- Job: add buoyancy high in a flooded underwater robot, so that it weighs only a few newtons in water.
- Needed from each piece: at least 0.22 litre displaced.
- Datum: the middle of a straight horizontal bar, on its axis.
- The bar has a cross-shaped section, 16 mm over the tips both ways, with arms 2.6 mm thick. The full cross runs 91 mm to each side of the datum.
- Screw bosses on the bar begin 142 mm from the datum on each side.
- Free room round the bar: 60 mm diameter.
- The piece must stay in place without rattling.
- Environment: chlorinated water at 6 to 35 °C, down to 5 m.
- 40,000 a year, two per robot.

The piece has to displace water and stay on its bar, so a plain tube will do. I saw it from extruded closed-cell foam tube, which needs no mould of its own. The foam must be rigid enough to keep its volume at 5 m, where the pressure is 0.05 MPa.

The length is 180 mm, just inside the full cross, so the bar supports it from end to end. With 44 mm outside and a 15 mm bore, the volume is π/4 × (44² − 15²) × 180 = 0.242 litre, or 2.4 N before the foam's own weight. That leaves 8 mm all round inside the free room.

The bore is 1 mm smaller than the cross. The four tips press about 0.5 mm into the foam and hold it, so it needs neither glue nor clips.

The part in build123d (millimetres):

```python
"""Body float."""

from functools import cache
from build123d import *

TIE_W = 16
BODY_FLOAT = (44, TIE_W - 1, 180)  # outside, bore, length


def outline(points, plane=Plane.XZ):
    """A sketch of straight lines; on Plane.XZ its points are (radius, z), to revolve."""
    with BuildSketch(plane) as sketch:
        Polygon(*points, align=None)
    return sketch.sketch.face()


@cache
def make_body_float():
    """Rigid closed-cell foam. With the floats in the handle and the rollers it trims the robot to about 3 N in water,
    so that it sinks with the air that stays under its hood. Drawn along z with one end at z = 0; the bar's middle is at z = 90."""
    outside, bore, length = BODY_FLOAT
    return ring(bore, outside, length)


def turned(*points):
    with BuildPart() as part:
        revolve(outline(points), Axis.Z)
    return part.part


def ring(bore, outside, height):
    return turned((bore / 2, 0), (outside / 2, 0), (outside / 2, height), (bore / 2, height))


result = make_body_float()
```
